Spilt photoresist, PGMEA and isopropanol leave a spin coater's well through this pipe, by gravity alone, for a vented catch bottle behind the machine. Measured along the pipe from its inner end, which sits in a steel socket's 12.8 mm counterbore round a 10.7 mm outlet, it passes a 13.4 mm hole in a steel plate whose outer face is 27.7 mm away, falling 10.6° to the rear all the way. Outside the plate it takes a compression fitting for 12.7 mm tube, with room for the nut and a spanner, and the yearly need is 150.

The fitting fixes the outside at 12.7 mm, and its ferrules need a round, smooth tube that is softer than they are. Bright annealed stainless 304 tube is that already, and it stands the solvents and welds to the socket and plate. The lathe only faces it to length and breaks its edges.

The wall is 1 mm, which makes the bore 10.7 mm, the same as the socket's outlet. Liquid therefore meets no raised edge at the joint.

At 70 mm long, it leaves 70 - 27.7 = 42 mm of straight tube behind the plate for the fitting and the spanner. Over its length it falls 70 × sin 10.6° = 13 mm, and being straight it can be cleared with a rod from behind. All four end edges have 0.3 mm chamfers; the outer ones lead the tube into the counterbore and the ferrules.

CAD program (build123d, mm):

```python
"""Overflow pipe. Drains the well to a vented bottle of its own, so that a blocked waste line can't flood the spindle."""

from build123d import *

TUBE_EDGE = 0.3
OVERFLOW_D = 12.7
OVERFLOW_BORE = 10.7
OVERFLOW_L = 70
UP = (Align.CENTER, Align.CENTER, Align.MIN)
CUT = Mode.SUBTRACT


def boss(d, z0, z1, places=((0, 0),), mode=Mode.ADD):
    """Round bosses or bores between two heights."""
    with Locations(*[(x, y, z0) for x, y in places]):
        Cylinder(d / 2, z1 - z0, align=UP, mode=mode)


d = OVERFLOW_D
bore = OVERFLOW_BORE
length = OVERFLOW_L

with BuildPart() as tube:
    boss(d, 0, length)
    boss(bore, 0, length, mode=CUT)
    chamfer(tube.edges().filter_by(GeomType.CIRCLE), TUBE_EDGE)

result = tube.part
```
